Each side of a robot's forearm has an open flat face that needs a cover. One design must serve both sides: 800 a year.

Measure from the wrist axis, back along the forearm. The face is symmetric about its centre line. Its half height is 50 at the axis, where it ends in an R50 round, then 54 at 65 back, 58 at 135, 60 from 210 to 274, and 36.4 at 318, where a round collar begins.

Screws are M4, at 126 back and ±50.5, 187 and ±53, 288 and ±45. There can be none nearer the wrist, because the metal there is only 8 thick. A foam gasket runs round the whole edge, 1.5 thick when free and 1 when closed, and must seal at the unscrewed end too.

Under one cover, shaft ends stand 22 above the face, at the axis and at 156 back. When the robot folds up with its forearm rolled, the upper arm passes close to the collar end, so the cover must be low there. Expect splashes, dust and knocks.

The end beyond the last screws decides the material. The cover must press foam there with nothing to pull it down, so it has to be stiff. At 2 mm, aluminium has about nine times the bending stiffness of a 3 mm ABS wall (70 × 2³ against 2.3 × 3³). I die-cast it in A380, and 800 a year from one tool makes that sensible.

The crown is 25 mm high. Less the 2 mm wall and plus the gasket, that leaves 24 mm inside, 2 over the shaft ends. Toward the collar the crown slopes down, to pass the upper arm.

Under each screw a Ø6.8 nub stands 1 mm proud and bears on the forearm, so the screws clamp metal to metal and the foam there closes to 1 mm. How far it closes at the unscrewed end is to be tested. The screws lie close to the edge, so their Ø8.4 wells open outward as flutes. The shape is symmetric about the centre line, so the same casting fits both sides. The crown has a 0.5 mm badge recess.

The part in CadQuery (millimetres):

```python
"""Forearm cover.

x runs along the forearm toward the wrist, whose axis is at x = 425, so what lies 126 back is at x = 299. z runs across, from the centre line.
The rim is at y = 0, the forearm's face at y = -1, and the crown looks toward +y.
"""

import math
import cadquery as cq

FOREARM = 425  # x of the wrist axis
DRAFT = math.tan(math.radians(1.5))
CAST_SKIN = 2
GASKET = 1
NUB = 6.8
COVER_SEAT = 4
COVER_WELL = 8.4
COVER_BOSS = 13
CLEAR_M4 = 4.5
FORK_RIM = 58
COLLAR_X = 107
ROOT_BLEND = 44
FORE_HEIGHTS = [(99, 68.5), (215, 68.5), (290, 66.5), (360, 62.5), (FOREARM, 58.5)]  # x, half height in the middle plane
FORE_SCREWS = [(137, 45), (238, 53), (299, 50.5)]  # x, +-z
FORE_CROWN, FORE_ROUND = 25, 23
FORE_STEP = [(100, 8), (120, 13), (152, 16.5), (174, 22), (198, 25.2)]  # x, crown of the cover near the root; its blends are left sharp
BADGE_X, BADGE_LONG, BADGE_WIDE, BADGE_DEEP = 258, 106, 36, 0.5


def on_circle(circle, angle, inset):
    x, z, r = circle
    return x + abs(r - inset) * math.cos(math.radians(angle)), z + abs(r - inset) * math.sin(math.radians(angle))


FORE_COVER_SCREWS = [(x, side * z) for x, z in FORE_SCREWS for side in (-1, 1)]


def smooth(table, x):
    """A curve through the table that never overshoots it."""
    k = min(max(sum(t[0] <= x for t in table) - 1, 0), len(table) - 2)
    rates = [(b[1] - a[1]) / (b[0] - a[0]) for a, b in zip(table, table[1:])]
    slopes = [rates[0], *(2 * p * q / (p + q) if p * q > 0 else 0 for p, q in zip(rates, rates[1:])), rates[-1]]
    (x0, a), (x1, b) = table[k], table[k + 1]
    t, h = (x - x0) / (x1 - x0), x1 - x0
    return (1 + 2 * t) * (1 - t) ** 2 * a + t * (1 - t) ** 2 * h * slopes[k] + t * t * (3 - 2 * t) * b + t * t * (t - 1) * h * slopes[k + 1]


def pillow(wire_at, crown, edge, wall=0):
    """A cover's outside, or with wall its inside: it rises from y = 0 and rolls over into a flat crown."""
    turns = [math.radians(a) for a in range(0, 82, 9)]
    rise = (crown - wall) / math.sin(turns[-1])
    wires = [wire_at(rise * math.sin(t), wall + (edge - wall) * (1 - math.cos(t)) + 2 * DRAFT * rise * math.sin(t)) for t in turns]
    return cq.Workplane(obj=cq.Solid.makeLoft(wires))


def fore_height(x, y):
    """Half the forearm's height: round at the root, squarish further on."""
    square = smooth(FORE_HEIGHTS, x) - DRAFT * y - 7 * (max(y - 26, 0) / 32) ** 2.2
    return square + (math.sqrt(FORE_HEIGHTS[0][1] ** 2 - y * y) - square) * smooth([(0, 1), (COLLAR_X, 1), (COLLAR_X + ROOT_BLEND, 0), (999, 0)], x)


def fore_wire(y, level, inset, start):
    """The forearm's outline at level, laid at y."""
    xs = [start + (FOREARM - 14 - start) * (k / 22) ** 1.5 for k in range(23)]
    slope = lambda x: (fore_height(x + 1, level) - fore_height(x - 1, level)) / 2
    top = [(x, fore_height(x, level) - inset * math.hypot(1, min(slope(x), 0.3))) for x in xs]
    tip = [on_circle((FOREARM, 0, fore_height(FOREARM, level)), a, inset) for a in range(80, -81, -16)]
    points = [cq.Vector(x, y, z) for x, z in [*top, *tip, *((x, -z) for x, z in top[::-1])]]
    steps = [b - a for a, b in zip(xs, xs[1:])]
    parameters = [0.0]
    for step in [*steps, 21, *[12] * 10, 21, *steps[::-1]]:
        parameters.append(parameters[-1] + step)
    return cq.Wire.assembleEdges([cq.Edge.makeSpline(points, parameters=parameters), cq.Edge.makeLine(points[-1], points[0])])


def flute(x, z, d, low):
    """A drafted well that is open toward the near edge of the cover."""
    def wire(y):
        r = d / 2 + (y - low) * DRAFT
        plane = cq.Plane(origin=(x, y, z), xDir=(0, 0, math.copysign(1, z)), normal=(0, 1, 0))
        return (
            cq.Workplane(plane)
            .moveTo(0, r)
            .threePointArc((-r, 0), (0, -r))
            .lineTo(20, -r)
            .lineTo(20, r)
            .close()
            .val()
        )

    return cq.Workplane(obj=cq.Solid.makeLoft([wire(low), wire(60)], True))


def shape(wall):
    body = pillow(lambda y, inset: fore_wire(y, FORK_RIM, inset + 0.3, COLLAR_X + 1.5 + wall + y * DRAFT), FORE_CROWN, FORE_ROUND, wall)
    step = [(x + wall / 3, y - wall) for x, y in FORE_STEP]
    above = (
        cq.Workplane("XY", origin=(0, 0, -90))
        .moveTo(*step[0])
        .spline(step[1:], includeCurrent=True)
        .lineTo(step[-1][0], 50)
        .lineTo(step[0][0], 50)
        .close()
        .extrude(180)
    )
    return body.cut(above)


def make_forearm_cover():
    """A screw stands too near the edge for a closed well, so its flute opens outward. A die-cast cover stands on nubs, not on sleeves."""
    badge = (
        cq.Workplane("XY")
        .box(BADGE_LONG, 1 + BADGE_DEEP, BADGE_WIDE, centered=(True, False, True))
        .edges("|Y")
        .fillet(BADGE_WIDE / 2 - 1)
        .translate((BADGE_X, FORE_CROWN - BADGE_DEEP, 0))
    )
    outside, room = shape(0).cut(badge), shape(CAST_SKIN)

    for x, z in FORE_COVER_SCREWS:
        outside = outside.union(cq.Workplane("XZ", origin=(x, 0, z)).circle(NUB / 2).extrude(GASKET))

    deep = COVER_SEAT + 1 + 2
    for x, z in FORE_COVER_SCREWS:
        hole = cq.Solid.makeCone(CLEAR_M4 / 2, CLEAR_M4 / 2 + DRAFT / 2 * deep, deep, cq.Vector(x, -2, z), cq.Vector(0, 1, 0))
        outside = outside.cut(flute(x, z, COVER_WELL, COVER_SEAT)).cut(cq.Workplane(obj=hole))
        room = room.cut(flute(x, z, COVER_BOSS, -1))

    return outside.cut(room)


result = make_forearm_cover()
```
